Inside a robot's round drum, one removable part has to carry the whole computer. It rests on four M3 posts at x = ±70.6, y = ±105.6 mm from the drum's centre, 44 mm below the deck. It takes a 203 x 146 mm board with M3 holes on 193.04 x 135.89 mm, up to 24 mm high and giving off 15 W; a disk of 100 x 70 x 9.5 mm, with M3 threads in its underside on 76.6 x 61.72 mm; a radio of 54 x 38 mm, with holes 46 mm apart; and a converter of 100 x 28 x 10 mm, with holes 90 mm apart. Together they weigh 0.66 kg. Cable clips on the drum's wall reach in to 174 mm from the centre, and a panel hangs down at x = 115. Labs will take it out often; 100 a year are needed.

Board and disk side by side need 146 + 70 = 216 mm, so the tray is 240 mm wide and 216 mm long. Its farthest corner is 168 mm from the centre, inside the clips, and its front edge stops 12 mm short of the hanging panel. The radio fits beside the disk. The converter goes underneath, where it takes no room from the board.

The load is small, so 1.9 mm 5052 does, laser-cut, with a 12 mm lip bent up along two sides. The lips stiffen the edges next to the posts and give a grip for lifting. Three windows of 40 x 80 mm let air reach the underside of the board. The disk's screws pass through plain holes from below; board, radio and converter get holes for clinched posts and nuts, so no loose nut can drop onto live electronics. The sheet stays unpainted. The disk's circuit board, which is on its underside, would short against the bare metal, so a polyester film of 0.25 mm, 100 x 70 mm with holes for the four screws, is laid under the disk before it is screwed down. Through sheet and film, M3 x 4 screws still reach 1.85 mm into the disk.

The model, in FreeCAD:

```python
"""Computer tray. Carries the computer; a lip turns up at each side.

x and y run from the drum's centre, z from the ground; the underside rests on the posts at z = 302.04.
"""

import math
import FreeCAD as App
import Part
from FreeCAD import Vector

SHEET = 1.9
PLATE = 3.04
CLEAR = {2: 2.1, 2.5: 2.8, 3: 3.4, 4: 4.5, 5: 5.5}
CLINCH = {3: (4.2, 6.3, 1.5), 4: (5.4, 7.9, 2)}  # shank, body, height
BODY_TOP = 209
FACETS = 16
STEP = 360 / FACETS
FLOOR_TOP = BODY_TOP + PLATE
TRAY, TRAY_AT, TRAY_LIP, TRAY_LIFT, TRAY_POST_R = (216, 240), (-5, 4), 12, 90, 127
TRAY_Z = FLOOR_TOP + TRAY_LIFT
PC_AT = (-5, -28)
PC_PITCH = (193.04, 135.89)
DISK_AT = (-8, 82)  # the disk lies on a polyester film of 0.25 mm, which insulates its circuit board
DISK_PITCH = (76.6, 61.72)
RADIO_AT = (74, 68)
RADIO_PITCH = 46
CONVERTER_AT = (-5, -96)
CONVERTER_PITCH = 90


def polar(r, angle):
    return r * math.cos(math.radians(angle)), r * math.sin(math.radians(angle))


def corners(pitch, middle=(0, 0)):
    return [(middle[0] + a * pitch[0] / 2, middle[1] + b * pitch[1] / 2) for a in (-1, 1) for b in (-1, 1)]


TRAY_POSTS = [polar(TRAY_POST_R, k * STEP) for k in (2.5, 5.5, 10.5, 13.5)]  # the four posts that the tray rests on
RADIO_SCREWS = [(RADIO_AT[0] + s * RADIO_PITCH / 2, RADIO_AT[1]) for s in (-1, 1)]
CONVERTER_SCREWS = [(CONVERTER_AT[0] + s * CONVERTER_PITCH / 2, CONVERTER_AT[1]) for s in (-1, 1)]


def rounded_block(width, z, height, radius):
    """Block as long as the tray, its two long bottom edges rounded."""
    block = Part.makeBox(length, width, height, Vector(x - length / 2, y - width / 2, z))
    edges = [e for e in block.Edges if abs(e.CenterOfMass.z - z) < 1e-4 and abs(e.CenterOfMass.x - x) < 1e-4]
    return block.makeFillet(radius, edges)


(x, y), (length, width) = TRAY_AT, TRAY
outer = rounded_block(width, TRAY_Z, TRAY_LIP, 2 * SHEET)
inner = rounded_block(width - 2 * SHEET, TRAY_Z + SHEET, TRAY_LIP, SHEET)
tray = outer.cut(inner)

cutters = []
for px, py in TRAY_POSTS + corners(DISK_PITCH, DISK_AT):
    cutters.append(Part.makeCylinder(CLEAR[3] / 2, SHEET, Vector(px, py, TRAY_Z)))
for px, py in corners(PC_PITCH, PC_AT) + RADIO_SCREWS + CONVERTER_SCREWS:
    cutters.append(Part.makeCylinder(CLINCH[3][0] / 2, SHEET, Vector(px, py, TRAY_Z)))
for dx in (-56, 0, 56):  # air under the board
    vent = Part.makeBox(40, 80, SHEET, Vector(PC_AT[0] + dx - 20, PC_AT[1] - 40, TRAY_Z))
    uprights = [e for e in vent.Edges if abs(e.CenterOfMass.z - TRAY_Z - SHEET / 2) < 1e-4]
    cutters.append(vent.makeFillet(10, uprights))
tray = tray.cut(cutters)

result = tray
Part.show(result)
```
